A toy puppy's left ear stands beside the head, where a child will lift the toy by it. It should show its hollow side to someone in front and to someone at the side.

- Socket in the head: an oval of 7 × 10.6 mm centred 31.8 mm left of the middle and 96.8 above the floor, its short axis leaning 32° up from horizontal. It is open to the rear, and its floor lies 3.5 mm behind the head's seam.
- A 2.2 × 9.5 mm screw comes from the front through that floor, which is 1.6 thick.
- Round the socket the head has an oval hub of 11 × 16.8 mm, reaching 3.5 ahead of the seam and 8 behind it.
- Behind the seam the head itself is a dome 85 mm wide and 29 deep, from 32.7 to 113.3 above the floor. The ear lies against it.
- Load: 90 N upward.
- The packing tray leaves 57 mm to the side of the middle and 145 above the floor.
- Needed: 100,000 a year.

A pull of 90 N on a thin leaf must not end in the screw alone. The ear therefore has an oval key that fills the socket. About 55 mm² of section carries the shear at under 2 MPa, and the oval stops the ear from turning. Gripped at its outer rim, 18 mm outside the key, the ear also twists the key with 1.6 N m. That makes about 18 MPa, by far the larger stress, against some 25 that ABS bears in shear. The screw only holds the key in, with nearly 8 mm of its length in the ear.

The leaf is a dish about 31 × 42 mm, turned 40° outward to be seen from both sides. A plain 1.6 mm wall would feel sharp and flex at the edge, so the rim is rolled to a 1.2 mm radius. A swelling behind the leaf joins it to the key and is hollowed to clear the hub. Outside the swelling, 12 mm from the rim, the same grip bends the leaf with 1.1 N m. A flat strip 1.6 mm thick and 16 high, the height of the swelling, would bear that at about 16 MPa, and ABS stands some 40.

It is moulded in ABS. Dish, key and screw hole are all drawn fore and aft, although the leaf itself is turned, so the mould needs no slide. The bowl follows the back at 1.6 mm, and the wall grows only near the rim, to about 2.4 mm. A bowl with a curve of its own, inside a rim of 2.1 mm radius, would leave over 5 mm on the outer side, where it would sink and take some ten times as long to cool. The key and the swelling stay solid, about 5 mm through, because they carry the twist. They may sink a little behind the leaf, and they set the cooling time. A small fur tuft stands 0.6 mm proud in the dish.

The model, in CadQuery:

```python
"""Left ear. A heel behind the leaf joins it to its key, and lies on the head."""

import math
import cadquery as cq

WALL = 1.6
DRAFT = 1.5
RIB_DRAFT = 0.6
FIT = 0.1
RUN = 0.2
PILOT_D = 1.7
LONG = 9.5
SEAM_X = -17  # place of the seam
SEAM = cq.Plane.named("YZ", (SEAM_X, 0, 0))
HEAD_HALF = [(0, 113.3), (16, 112.3), (30.3, 104), (39, 88), (42.5, 69), (39, 50), (24.7, 37), (0, 32.7)]
BACK_FULL, BACK_DEPTH, BACK_APEX_Z = (2.1, 2, 2, 2.05, 2.3, 2.3, 2.2, 2.05), 29, 76
HUB_AT = (31.8, 96.8)
HUB_SIZE = (5.5, 8.4)
HUB_LEAN = 32
HUB_ROOM = [(-15, 0.7), (4.6, 0.25), (7.1, -0.6), (8.3, -2)]  # behind the seam, beyond the hub's outline
EAR_ROOT, EAR_ROOT_X = (3.4, 5.2), -13.5  # oval key
EAR_HEEL, EAR_HEEL_OUT, EAR_HEEL_X, EAR_HEEL_L = (5.7, 8), 1, -12, 9.2  # the swelling behind the ear that carries its key
EAR_AT, EAR_TURN, EAR_TILT = (-10, -37.2, 106), 40, 5
EAR = [(-14.4, 3), (-12, 9.6), (-7, 15.8), (-0.8, 20.8), (6, 23.8), (11.4, 23.2), (15.4, 18), (17.2, 9), (16, -2), (12, -12), (6.2, -18.3), (0, -19), (-7.5, -14.5), (-13.3, -6)]
EAR_DEPTH, EAR_RIM, EAR_APEX = 7.5, 1.2, (-2, 3)
EAR_TUFT, EAR_TUFT_H = [(-31, 100.3), (-34, 101.5), (-36, 105.6), (-33.4, 107.6), (-34.4, 112.3), (-33.5, 116), (-31.2, 111.3), (-29.3, 105.3)], 0.6


def polar(at, length, angle):
    return at[0] + length * math.cos(math.radians(angle)), at[1] + length * math.sin(math.radians(angle))


FAR = 60  # beyond any shell


def slope(angle):
    return math.tan(math.radians(angle))


def pilot(at, mouth, bottom):
    """The cored hole of a thread-forming screw."""
    depth = abs(mouth - bottom)
    widening = depth * slope(RIB_DRAFT)
    way = cq.Vector(math.copysign(1, mouth - bottom), 0, 0)
    return cq.Solid.makeCone((PILOT_D - widening) / 2, (PILOT_D + widening) / 2, depth, cq.Vector(bottom, *at), way)


def both(half):
    """A closed outline from its half, which starts and ends on the centre line."""
    return [*half, *[(-p[0], *p[1:]) for p in half[-2:0:-1]]]


def loop(points, count):
    """Samples of the closed cubic spline through the points."""
    n, poles = len(points), points
    for _ in range(24):
        poles = [[(6 * p - a - b) / 4 for p, a, b in zip(points[k], poles[k - 1], poles[(k + 1) % n])] for k in range(n)]
    places = [divmod(n * (k + 0.5) / count, 1) for k in range(count)]
    shares = lambda t: ((1 - t) ** 3, 4 - 6 * t * t + 3 * t ** 3, 1 + 3 * t * (1 + t - t * t), t ** 3)
    return [cq.Vector(*(sum(w * poles[(int(k) + j - 1) % n][i] for j, w in enumerate(shares(t))) / 6 for i in range(len(points[0])))) for k, t in places]


def inset(rim, by):
    """The samples of a closed outline, moved inward."""
    way = math.copysign(1, sum(a.x * b.y - a.y * b.x for a, b in zip(rim, rim[1:] + rim[:1])))
    runs = [rim[(k + 1) % len(rim)] - rim[k - 1] for k in range(len(rim))]
    return [p + cq.Vector(-t.y, t.x).normalized() * (by * way) for p, t in zip(rim, runs)]


def wire(points):
    """A smooth closed wire through the points."""
    way = (points[1] - points[-1]) * (2 / 3) - (points[2] - points[-2]) * (1 / 12)
    edge = cq.Edge.makeSpline([*points, points[0]], tangents=[way, way], parameters=list(range(len(points) + 1)), scale=False)
    return cq.Wire.assembleEdges([edge])


def ruled(rings):
    """A solid of straight-ruled faces from ring to ring; the first and the last ring are flat."""
    edges = [wire(ring).Edges()[0] for ring in rings]
    faces = [cq.Face.makeRuledSurface(a, b) for a, b in zip(edges, edges[1:])]
    ends = [cq.Face.makeFromWires(cq.Wire.assembleEdges([edge])) for edge in (edges[0], edges[-1])]
    return cq.Solid.makeSolid(cq.Shell.makeShell([ends[0], *faces, ends[1]])).fix()


def plug(plane, outline, start, end, by=0.0, draft=0.0, count=32):
    """A smooth outline drawn along the plane's normal, grown by so much at its start; it widens toward its end by the draft."""
    rim = loop(outline, count)
    return ruled([[plane.toWorldCoords((p.x, p.y, at)) for p in inset(rim, -by - abs(at - start) * slope(draft))] for at in (start, end)])


def dome(plane, outline, height, apex, wall=0.0, count=32, rings=16):
    """Half a rounded body: the outline on the plane closes toward the apex, with draft. With wall it is so much smaller all round."""
    rim, apex, high = inset(loop(outline, count), wall), cq.Vector(*apex), height - wall
    full = sum(p.z for p in rim) / count
    fine = [(math.cos(t) ** (2 / full), math.sin(t) ** (2 / full)) for t in (k * math.pi / 1600 for k in range(800)) if math.cos(t) ** (2 / full) > 0.06]
    run = [0]
    for a, b in zip(fine, fine[1:]):
        run.append(run[-1] + math.dist(a, b))
    sections = []
    for k in range(rings):
        reach = run[-1] * k / (rings - 1)
        rise, ring = fine[sum(r <= reach for r in run) - 1][1], []
        for p in rim:
            out = cq.Vector(p.x, p.y) - apex
            flat = apex + out * ((1 - rise ** p.z) ** (1 / p.z) * (1 - slope(DRAFT) * rise * high / out.Length))
            ring.append(plane.toWorldCoords((flat.x, flat.y, rise * high)))
        sections.append(wire(ring))
    return cq.Solid.makeLoft(sections)


def back_body(wall=0.0):
    outline = both([(*p, full) for p, full in zip(HEAD_HALF, BACK_FULL)])
    return dome(SEAM, outline, BACK_DEPTH, (0, BACK_APEX_Z), wall, 42)


def hub_oval(size, out=0.0):
    """An oval about the ear's hub, or so far out from it, lying along the head's outline."""
    points = [polar(polar(HUB_AT, out + size[0] * math.cos(k * math.pi / 4), HUB_LEAN), size[1] * math.sin(k * math.pi / 4), HUB_LEAN + 90) for k in range(8)]
    return [(-y, z, 3.2) for y, z in points]


def ear_plane():
    (x, y), (flat, up) = polar((0, 0), 1, EAR_TURN), polar((0, 0), 1, EAR_TILT)
    return cq.Plane(EAR_AT, xDir=(y, -x, 0), normal=(-x * flat, -y * flat, up))


def ear_body(wall=0.0, bowl=True):
    """The left ear's back, rolled rim and bowl as one surface, drawn along X. The bowl follows the back at the wall's thickness; without it the ear is solid and has no rim."""
    plane, rim, apex = ear_plane(), inset(loop(EAR, 28), wall), cq.Vector(*EAR_APEX)
    skin = lambda f: [plane.toWorldCoords(apex + (p - apex) * f) - cq.Vector((EAR_DEPTH - wall) * (1 - f * f) ** 0.62 / plane.zDir.x, 0, 0) for p in rim]

    def beside(f, up, out=0.0):
        """A ring of the back, moved so far square to it, and so far outward along it."""
        ring = skin(f)
        runs = [ring[(k + 1) % len(ring)] - ring[k - 1] for k in range(len(ring))]
        squares = [t.cross(q - p).normalized() for p, q, t in zip(ring, skin(f + 0.001), runs)]
        return [p + n * up + n.cross(t).normalized() * out for p, n, t in zip(ring, squares, runs)]

    sizes = (0.08, 0.24, 0.4, 0.55, 0.69, 0.81, 0.91, 0.96)  # close together near the rim, or the surface ripples there
    back = [skin(f) for f in sizes]
    if not bowl:
        return cq.Solid.makeLoft([wire(points) for points in [*back, skin(1)]])
    roll = [beside(sizes[-1], EAR_RIM * (1 - math.cos(math.radians(a))), EAR_RIM * math.sin(math.radians(a))) for a in (60, 120, 180)]
    hollow = [beside(f, WALL) for f in sizes[5:0:-1]] + [[p + plane.zDir * WALL for p in back[0]]]  # the last ring is flat, to close the surface
    return cq.Solid.makeLoft([wire(points) for points in back + roll + hollow])


def hub_room():
    """The left ear's hollow round the hub."""
    rim = loop(hub_oval(HUB_SIZE), 16)
    return ruled([[SEAM.toWorldCoords((p.x, p.y, at)) for p in inset(rim, -by)] for at, by in HUB_ROOM])


def ear_heel():
    y, z = polar(HUB_AT, EAR_HEEL_OUT, HUB_LEAN)
    return dome(cq.Plane.named("YZ", (EAR_HEEL_X, 0, 0)), hub_oval(EAR_HEEL, EAR_HEEL_OUT), EAR_HEEL_L, (-y, z), count=16)


def ear_key(end):
    return plug(cq.Plane.named("YZ"), hub_oval(EAR_ROOT), EAR_ROOT_X, end, -FIT / 2, RIB_DRAFT, 16)


leaf = ear_body()

tuft = (
    cq.Workplane("YZ", origin=(SEAM_X, 0, 0))
    .polyline(EAR_TUFT)
    .close()
    .extrude(5 - SEAM_X)
)
tuft = cq.Workplane(obj=leaf.translate(cq.Vector(-EAR_TUFT_H, 0, 0))).intersect(tuft)

before_ear = cq.Workplane(ear_plane()).workplane(offset=-1).rect(FAR, FAR).extrude(FAR / 4 + 1)
heel = cq.Workplane(obj=ear_heel()).cut(ear_body(WALL / 2, bowl=False)).cut(before_ear)

key_room = (
    cq.Workplane("YZ", origin=(SEAM_X, 0, FAR))
    .rect(2 * FAR, 2 * FAR)
    .extrude(EAR_HEEL_X + 1 - SEAM_X)
)
key = cq.Workplane(obj=ear_key(0)).intersect(cq.Workplane(obj=ear_heel()).union(key_room))

result = (
    cq.Workplane(obj=leaf)
    .union(tuft)
    .union(heel)
    .cut(back_body(-RUN))
    .cut(plug(SEAM, both(HEAD_HALF), 0.5, -FAR / 4, RUN + FIT, count=42))
    .cut(hub_room())
    .union(key)
    .cut(pilot((-HUB_AT[0], HUB_AT[1]), EAR_ROOT_X - 1, EAR_ROOT_X + LONG - 1))
)
```
